Cover for the left side of a desktop robot's turret, keeping fingers and dust off leads and motors. Coordinates in mm: x to the left of the turning axis, y to the rear, z above the bench.

- Front fixing: a wall's edge at y −112.5, with M3 threads at x 31, z 71.5 and 93.5.
- Rear fixing: a panel's outer face at y 61.5, with M3 threads at x 67, z 56 and 132.
- The floor plate reaches out to x 40 and forward to y −114; its top is at z 53.
- A side motor sticks out to the left through the cover, on an axis at y −85, z 128. It needs 26.5 mm of radius, and its leads come in behind it.
- An upright motor in the middle reaches out to x 29.
- A 12 mm push button sits on top at x 47, y −22.
- Fixed stops below reach z 32.
- It comes off for service. 300 a year.

The cover bears no load, so 1.5 mm 5052-H32 sheet is enough. At this volume it is laser-cut and folded, with no tool to pay for.

Its side wall stands at x 80. It folds round the front in a 45° corner to reach the wall's edge, and at the rear into a 20 mm flange on the panel. Four M3 screws hold it, all driven from front or rear, so it pulls straight off sideways.

The side motor decides the outline. Ahead of y −49 the sheet ends at z 100, 1.5 mm below the motor's lowest corner, and the open space behind the motor lets its leads in. Behind that step the side rises, slopes inward and forms a roof at z 166, which carries the button. The roof ends at x 38, 9 mm short of the upright motor.

The lower edge at z 38 passes 6 mm over the stops. A notch in front clears the floor plate by 0.5 mm.

The model, in CadQuery:

```python
"""Left shroud."""

import cadquery as cq

CLEAR = {2: 2.4, 2.5: 2.9, 3: 3.4, 4: 4.5, 5: 5.5, 6: 6.6}
PAN_H = 20
BASE_T = 6
HOUSING_FLOOR = 2
SLEW_H = 15
RING_T = 1
FLOOR_W, FLOOR_T, FRONT_Y, FLOOR_REAR = 80, 9, -114, 60
CHEEK_X = 27
CHEEK_T = 8
SHEET_T, SHEET_R = 1.5, 3
SHROUD_X, SHROUD_CUT, SHROUD_LOW, SHROUD_SILL, SHROUD_EAVE, SHROUD_TOP = 80, 20, 38, 100, 146, 166
SHROUD_STEP, SHROUD_LIP, SHROUD_CORNER, SHROUD_NOTCH_R = -49, 38, 6, 10
SHROUD_SCREW_Z = (71.5, 93.5)
REAR_FLANGE = 20
REAR_SCREW_X = 67
REAR_SCREW_Z = (56, 132)
RELIEF = 0.5
KEY = 12
KEY_AT = (47, -22)
BASE_Z = PAN_H + BASE_T
SLEW_Z = BASE_Z + HOUSING_FLOOR
FLOOR_Z = SLEW_Z + SLEW_H + RING_T
FLOOR_TOP = FLOOR_Z + FLOOR_T
CHEEK_MID = CHEEK_X + CHEEK_T / 2
REAR_Y = FLOOR_REAR + 2 * SHEET_T


def near(*point):
    return cq.selectors.NearestToPointSelector(point)


def inner_line(line, t):
    """The line that runs t to the left of a polyline."""
    ways = [(cq.Vector(*b) - cq.Vector(*a)).normalized() for a, b in zip(line, line[1:])]
    left = [cq.Vector(-w.y, w.x) for w in ways]
    moved = [cq.Vector(*p) + (m + n) * (t / (1 + m.dot(n))) for p, m, n in zip(line, left[:1] + left, left + left[-1:])]
    return [(p.x, p.y) for p in moved]


def folded(line, t, r):
    """Section of a bent sheet that lies to the left of a line with left turns only, with inside radius r."""
    inner = inner_line(line, t)
    section = cq.Sketch().polygon([*line, *inner[::-1], line[0]])
    for outside, inside in zip(line[1:-1], inner[1:-1]):
        section = section.reset().vertices(near(*inside, 0)).fillet(r)
        section = section.reset().vertices(near(*outside, 0)).fillet(r + t)
    return section.reset()


SHROUD_PLAN = [(CHEEK_X, FRONT_Y), (SHROUD_X - SHROUD_CUT, FRONT_Y), (SHROUD_X, FRONT_Y + SHROUD_CUT), (SHROUD_X, REAR_Y), (SHROUD_X - REAR_FLANGE, REAR_Y)]
SHROUD_ROOF = [(SHROUD_X, SHROUD_SILL), (SHROUD_X, SHROUD_EAVE), (SHROUD_X - SHROUD_CUT, SHROUD_TOP), (SHROUD_LIP, SHROUD_TOP)]
ROOF_END = REAR_Y - SHEET_R - SHEET_T - RELIEF
FLANGE_TOP = SHROUD_EAVE - 3
NOTCH_X, NOTCH_Z = FLOOR_W / 2 + RELIEF, FLOOR_TOP + RELIEF


def shroud_shell():
    """The shroud with its four screw holes, still without the button's."""
    walls = (
        cq.Workplane("XY", origin=(0, 0, SHROUD_LOW))
        .placeSketch(folded(SHROUD_PLAN, SHEET_T, SHEET_R))
        .extrude(FLANGE_TOP - SHROUD_LOW)
    )
    # open round the side motor
    side_opening = cq.Workplane("XY").box(3 * SHROUD_X, SHROUD_X, SHROUD_X, centered=(True, False, False)).translate((0, SHROUD_STEP - SHROUD_X, SHROUD_SILL))
    roof = (
        cq.Workplane("XZ", origin=(0, SHROUD_STEP, 0))
        .placeSketch(folded(SHROUD_ROOF, SHEET_T, SHEET_R))
        .extrude(-(ROOF_END - SHROUD_STEP))
    )
    # round the floor
    notch = cq.Workplane("XY").box(SHROUD_X, 4 * SHEET_T, NOTCH_Z, centered=(False, True, False)).translate((NOTCH_X - SHROUD_X, FRONT_Y, 0))
    shroud = walls.cut(side_opening).union(roof).cut(notch)
    shroud = shroud.edges(near(NOTCH_X, FRONT_Y + SHEET_T / 2, SHROUD_LOW)).fillet(SHROUD_NOTCH_R)
    shroud = shroud.edges(near(SHROUD_LIP, SHROUD_STEP, SHROUD_TOP - SHEET_T / 2)).fillet(SHROUD_CORNER)
    for x, y, zs in ((CHEEK_MID, FRONT_Y, SHROUD_SCREW_Z), (REAR_SCREW_X, REAR_Y, REAR_SCREW_Z)):
        screws = (
            cq.Workplane("XZ", origin=(0, y, 0))
            .pushPoints([(x, z) for z in zs])
            .circle(CLEAR[3] / 2)
            .extrude(2 * SHEET_T, both=True)
        )
        shroud = shroud.cut(screws)
    return shroud


result = (
    shroud_shell()
    .copyWorkplane(cq.Workplane("XY", origin=(*KEY_AT, SHROUD_TOP)))
    .hole(KEY + 0.2, SHEET_T)
)
```
